On the right shoulder of a robotic mower's shell, an ultrasonic transducer has to look straight ahead for fences and furniture. This part houses it. The transducer is 14 mm across and 9 mm long, in a silicone boot that measures 16.6 mm outside and 13.2 mm inside when empty. From the middle of its face, rearward, outward and up in mm: the shell's surface lies about 18 below and falls outward at just under 30°; it also rises rearward, by about 15 over the first 37. Two round seats, 11.5 across, are sunk into it at (18, 6, −21) and (37, 1, −13), each with a 4.5 mm hole for a screw from inside the shell. The lead comes up through a 9 mm hole at (13, −11). It stands in sun and rain and brushes along hedges; 20,000 a year.

The pod is a small hood, open below and shaped to the shell. ASA keeps its colour and toughness in the sun, and 2.2 mm walls are enough for hedges.

In plan it measures about 60 × 45 mm, which covers both screw seats and the lead's hole. Its lower edge follows the sloping shell with a gap of 0.3 mm, so it never rides on the surface. It stands on two bosses that reach down into the sunk seats, and the screws come from inside the shell, out of sight and rain.

The front has a 16.5 mm hole. The empty boot is 0.1 mm larger and goes in first. The transducer then swells it to what would be 17.2 mm outside the hole; this squeeze of 0.7 mm keeps both in, and no hard plastic touches the transducer. A visor 2 mm thick juts 3.3 mm from the wall above the hole, 2.4 mm past the transducer's face, so water drips off ahead of it. The top slopes outward by 16° to drain. The walls are drafted by 2°.

CAD program (CadQuery, mm):

```python
"""Right pod. The origin lies on the ground under the mower's drive axle; -x is ahead, +y outward and +z up.
POD_EYE is the middle of the transducer's face."""

import math
from itertools import accumulate
import cadquery as cq

PILOT = 3.2
BOSS = 8.6
CHEEK_FOOT = [(-451, 0, 40), (-448, 30, 40), (-438, 58, 40), (-424, 80, 40), (-409, 99, 40), (-372, 147, 40), (-340, 181, 40), (-306, 198, 40), (-265, 201, 40),
              (-195, 200, 40), (-150, 197, 40), (-133, 188, 40), (-125, 168, 40), (-121, 135, 40), (-121, 0, 40)]
CHEEK_SHOULDER = [(-432, 0, 167), (-429, 27, 167), (-420, 52, 167), (-407, 73, 167), (-393, 93, 167), (-358, 140, 168), (-327, 174, 168), (-298, 191, 169),
                  (-260, 195, 169), (-192, 194, 169), (-151, 191, 169), (-137, 183, 169), (-129, 165, 169), (-125, 133, 169), (-125, 0, 169)]
CHEEK_CREASE = [(-425, 0, 175), (-422, 25, 175), (-414, 47, 175), (-402, 67, 175), (-388, 85, 176), (-353, 129, 180), (-322, 160, 183), (-294, 174, 186),
                (-258, 178, 192), (-194, 176, 205), (-160, 172, 212), (-145, 166, 215), (-137, 152, 216), (-134, 126, 216), (-134, 0, 216)]
CHEEK_TOP = [(-378, 0, 206), (-376, 13, 206), (-372, 26, 206), (-365, 39, 207), (-355, 52, 210), (-324, 80, 222), (-294, 98, 229), (-270, 110, 234),
             (-244, 118, 238), (-200, 134, 241), (-176, 138, 242), (-165, 136, 242), (-160, 128, 242), (-158, 108, 242), (-158, 0, 242)]
SHELL_TOP = [(-470, 144, 140), (-410, 181, 176), (-350, 205, 199), (-290, 220, 213), (-230, 229, 220), (-170, 234, 220), (-110, 236, 216), (-50, 235, 211),
             (10, 231, 209), (70, 224, 207), (130, 216, 206), (190, 206, 200)]
SHELL_SPAN = 165
SEAT_GAP = 0.3
POD_PLAN = [(-318, 120, 2), (-316, 161, 2), (-287, 165, 12), (-258, 154, 4), (-260, 142, 3)]
POD_WALL, POD_VISOR, POD_SEAM = 2.2, 2.5, -309
POD_TOP, POD_TILT = (-317, 122, 231), 16
POD_EYE = (-316.2, 146, 211)
BOOT_D = 16.6
POD_SEATS = [(-298, 152, 190), (-279, 147, 198)]


def slope(degrees):
    return math.tan(math.radians(degrees))


def outline(points, inset, z):
    """A convex polygon (x, y, corner radius), drawn clockwise, at height z and moved in by inset."""
    flat = [cq.Vector(x, y, z) for x, y, _ in points]
    corners = []
    for k, p in enumerate(flat):
        a, b = (p - flat[k - 1]).normalized(), (flat[(k + 1) % len(flat)] - p).normalized()
        na, nb = (cq.Vector(t.y, -t.x, 0) for t in (a, b))
        tip = p + (na + nb) * (inset / (1 + na.dot(nb)))
        size = max(points[k][2] - inset, 0.4)
        half = math.acos(a.dot(b)) / 2
        run = size * math.tan(half)
        middle = tip + (b - a).normalized() * (size * (1 / math.cos(half) - 1))
        corners.append((tip - a * run, middle, tip + b * run))
    edges = []
    for here, ahead in zip(corners, corners[1:] + corners[:1]):
        edges.append(cq.Edge.makeThreePointArc(*here))
        edges.append(cq.Edge.makeLine(here[-1], ahead[0]))
    return cq.Wire.assembleEdges(edges)


def pad(points, z0, z1, inset=0.0, draft=2):
    """A drafted block that narrows from z0 toward z1."""
    wires = [outline(points, inset, z0), outline(points, inset + (z1 - z0) * slope(draft), z1)]
    return cq.Workplane(obj=cq.Solid.makeLoft(wires, True))


def peg(at, d, z0, z1, draft=1.0):
    """A boss or core pin of diameter d at z0 that narrows toward z1."""
    return cq.Solid.makeCone(d / 2, d / 2 - (z1 - z0) * slope(draft), z1 - z0, cq.Vector(at[0], at[1], z0), cq.Vector(0, 0, 1))


def screw_boss(at, z0, z1):
    """A boss that hangs from a wall above, with its end at z0 and its pilot hole cored up to the wall."""
    return (
        cq.Workplane(obj=peg(at, BOSS - 0.8, z0, z1, -0.7))
        .cut(cq.Workplane(obj=peg(at, PILOT + 0.15, z0, z1, 0.6)))
        .cut(cq.Workplane(obj=peg(at, PILOT + 1.2, z0 - 0.1, z0 + 0.6, 45)))
    )


def skin(lines):
    """A symmetric body whose faces run straight from each crease line to the next; the first and last lines are level."""
    steps = [sum(math.dist(line[k], line[k + 1]) for line in lines) / len(lines) for k in range(len(lines[0]) - 1)]
    knots = [0.0, *accumulate(steps)]
    rails = []
    for line in lines:
        ends = [cq.Vector(0, math.dist(line[0], line[1]) / steps[0], 0), cq.Vector(0, -math.dist(line[-2], line[-1]) / steps[-1], 0)]
        right = cq.Edge.makeSpline([cq.Vector(*p) for p in line], tangents=ends, parameters=knots, scale=False)
        left = cq.Edge.makeSpline([cq.Vector(x, -y, z) for x, y, z in line[::-1]], tangents=ends[::-1],
                                  parameters=[knots[-1] - k for k in knots[::-1]], scale=False)
        rails.append((right, left))
    bands = [cq.Face.makeRuledSurface(a, b) for low, high in zip(rails, rails[1:]) for a, b in zip(low, high)]
    caps = [cq.Face.makeFromWires(cq.Wire.assembleEdges(rail)) for rail in (rails[0], rails[-1])]
    return cq.Workplane(obj=cq.Solid.makeSolid(cq.Shell.makeShell([caps[0], *bands, caps[1]])).fix())


def crown(rows, span, reach=230, floor=20):
    """All that lies under a cambered top. Rows: x, height on the centre line, height at y = span."""
    sections = []
    for x, middle, side in rows:
        edge = (side - middle) * (reach / span) ** 2
        a, b = cq.Vector(x, -reach, middle + edge), cq.Vector(x, reach, middle + edge)
        arch = cq.Edge.makeBezier([a, cq.Vector(x, 0, middle - edge), b])
        sides = cq.Wire.makePolygon([b, cq.Vector(x, reach, floor), cq.Vector(x, -reach, floor), a])
        sections.append(cq.Wire.assembleEdges([arch, *sides.Edges()]))
    return cq.Workplane(obj=cq.Solid.makeLoft(sections))


def above_lid(drop=0.0):
    """All that lies above the pod's sloping lid, or above a level that much under it."""
    x, y, z = POD_TOP
    plane = cq.Plane(origin=(x, y, z - drop), xDir=(1, 0, 0), normal=(0, slope(POD_TILT), 1))
    return cq.Workplane(plane).rect(300, 300).extrude(100)


def pod_body(inset=0.0):
    """The right pod as one solid; with inset, the room inside it."""
    return pad(POD_PLAN, 182, 240, inset).cut(above_lid(inset))


def shoulder():
    """What lies under the right pod's rim."""
    cheeks = skin([CHEEK_FOOT, CHEEK_SHOULDER, CHEEK_CREASE, CHEEK_TOP, [(x, y, 262) for x, y, _ in CHEEK_TOP]])
    room = cq.Workplane("XY", origin=(-345, 95, 150)).box(113, 95, 100, centered=False)
    return cheeks.intersect(crown(SHELL_TOP, SHELL_SPAN)).translate((0, 0, SEAT_GAP)).intersect(room)


def pod_outside():
    """The right pod with its visor and the seam behind it."""
    (x0, y0, _), (x1, y1, _) = POD_PLAN[:2]
    visor = pad([(x0 - POD_VISOR, y0 + 1.6, 1), (x1 - POD_VISOR, y1 - 1.6, 1), (x1 + 3, y1 - 1.6, 1), (x0 + 3, y0 + 1.6, 1)], 205, 240)
    visor = visor.cut(above_lid()).intersect(above_lid(2))
    seam = cq.Workplane("XY", origin=(POD_SEAM, 140, 220)).box(0.8, 60, 40).intersect(above_lid(0.4))
    return pod_body().union(visor).cut(seam)


def make_pod_right():
    pod = pod_outside().cut(pod_body(POD_WALL)).cut(shoulder())
    for p in POD_SEATS:
        pod = pod.union(screw_boss(p, p[2], 240).intersect(pod_body(1)))
    boot = cq.Workplane("YZ", origin=POD_EYE).workplane(offset=-3).circle((BOOT_D - 0.1) / 2).extrude(7.2)
    return pod.cut(boot)


result = make_pod_right()
```
